Each axle bearing of a robot is bolted to a 4 mm aluminium wall by two M14 bolts, 99 mm apart on a level line through the axle. This piece takes both bolts on the wall's other face, inside a narrow chain bay where no spanner fits. The bolts are tightened to 80 N m, about 29 kN each. A sprocket's hub, 60 mm across and centred on the axle, comes to within 3 mm of the wall and has to drop in from above during assembly. The sprocket's teeth and chain stay 16 mm or more off the wall, except the clip of the chain's connecting link, which faces the wall and comes to within 12 mm of it. At the rear, a screw pushes the piece's end along the wall to tighten the chain. The bay is damp; a robot has eight bearings, so 160 are needed a year.

Two loose nuts would turn in the closed bay, so one plate carries both threads and each bolt stops the other from turning it. It is S355, 10 mm thick, which leaves 6 mm under the chain and 2 mm under its clip. At 29 kN the thread's shear area of about 350 mm² sees 83 MPa.

The plate is a U. Two ears, 30 mm high and 130 over all, hold the threads with at least 8 mm of steel round them. The gap between is 66 mm, so the 60 mm hub drops in from above with 3 mm to spare. A link 11 mm deep joins the ears under the hub.

The ears' square ends give the chain screw a flat edge to push. Laser cutting suits the outline; the threads are drilled and tapped in a jig, and zinc plating guards against the damp.

The part in CadQuery (millimetres):

```python
"""Bearing nut plate."""

import cadquery as cq

UNIT_BOLTS = 99
NUT_PLATE, NUT_PLATE_T, NUT_PLATE_GAP, NUT_PLATE_LINK = (130, 30), 10, 66, (50, 44)  # over the ears; thickness; the gap for a sprocket's hub; the lower edge of the link under it: length, distance below the axle's centre


def make_nut_plate():
    """Open toward +y, so that a sprocket's hub drops in between its ears."""
    (length, height), (link, depth), gap = NUT_PLATE, NUT_PLATE_LINK, NUT_PLATE_GAP / 2
    half = [(gap, 0), (gap, height / 2), (length / 2, height / 2), (length / 2, -height / 2), (link / 2, -depth)]
    plate = (
        cq.Workplane("XY")
        .polyline([*half, *((-x, y) for x, y in half[::-1])])
        .threePointArc((0, -gap), (gap, 0))
        .close()
        .extrude(NUT_PLATE_T)
    )
    plate = plate.edges("|Z").filter(lambda e: abs(e.Center().y + height / 2) < 0.1).fillet(6)
    plate = plate.edges("|Z").edges("<Y").fillet(10)
    plate = plate.edges("|Z").edges(">Y").fillet(3)
    bolts = (
        cq.Workplane("XY")
        .pushPoints([(end * UNIT_BOLTS / 2, 0) for end in (-1, 1)])
        .circle(14 / 2)  # size M
        .extrude(NUT_PLATE_T)
    )
    return plate.cut(bolts)


result = make_nut_plate()
```
